Push button for the sloping control panel of a lab instrument, pressed with gloved fingers and wiped with ethanol. Liquid must not get past it to the circuit board. Datum: panel surface, z outward.
- Panel: inner face at z −3, hole 10.1 mm.
- Board: top face at z −11, parallel to the panel and screwed toward it.
- Switch on the board: body 6 × 6 mm, 3.5 mm high; round stem of 3.5 mm, tip at z −1; works at 1.6 N over 0.25 mm. It must not be held half-pressed.
- Next button 21.3 mm away.
- Four per instrument, 8,000 a year.

Button, seal and return can be one piece if the material is soft, so I mould it in silicone of 50 Shore A, which also stands ethanol.

A sleeve, 14.2 mm outside and 11.8 mm inside, fills the space between board and panel. That space is 8 mm high and the sleeve 8.5 mm, so screwing the board down squeezes it by 0.5 mm and seals the hole. The cap is 9.6 mm across at its base, 0.25 mm clear of the hole all round, and stands 1.2 mm proud so that a glove finds it.

A web only 0.6 mm thick joins cap and sleeve and gives way over the short travel. It sits at the sleeve's top, close to the panel. The extra length lies below it, so the squeeze hardly moves the cap and doesn't load the switch. A blind hole of 3.42 mm grips the 3.5 mm stem.

The part in FreeCAD (millimetres):

```python
"""Key. A cap on a thin web, in a sleeve that the board presses tight against the shell. The squeeze lies below the web, so the cap doesn't load the switch."""

import FreeCAD as App
import Part
from FreeCAD import Vector
from math import radians, tan

WALL = 3
KEY_D = 9.5
KEY_H = 1.2
KEY_WEB = (-4.3, -3.7)
KEY_SLEEVE = (11.8, 14.2)
KEY_SQUEEZE = 0.5
PANEL_BOARD_Z = -11
KEY_FOOT_Z = PANEL_BOARD_Z - KEY_SQUEEZE


def peg(d, z0, z1, draft=0):
    """Round peg from z0 to z1, which narrows by the draft."""
    h = z1 - z0
    if draft == 0:
        return Part.makeCylinder(d / 2, h, Vector(0, 0, z0))
    return Part.makeCone(d / 2, d / 2 - h * tan(radians(draft)), h, Vector(0, 0, z0))


sleeve = peg(KEY_SLEEVE[1], KEY_FOOT_Z, -WALL).cut(peg(KEY_SLEEVE[0], KEY_FOOT_Z, 0))
web = peg(KEY_SLEEVE[1], *KEY_WEB)

cap = peg(KEY_D + 0.1, KEY_WEB[1], KEY_H, 0.5)
rim = [e for e in cap.Edges if e.CenterOfMass.z > KEY_H - 0.01]
cap = cap.makeFillet(1, rim)

key = sleeve.multiFuse([web, cap]).removeSplitter()
key = key.cut(peg(3.42, KEY_WEB[0], -1))

result = key
Part.show(result)
```
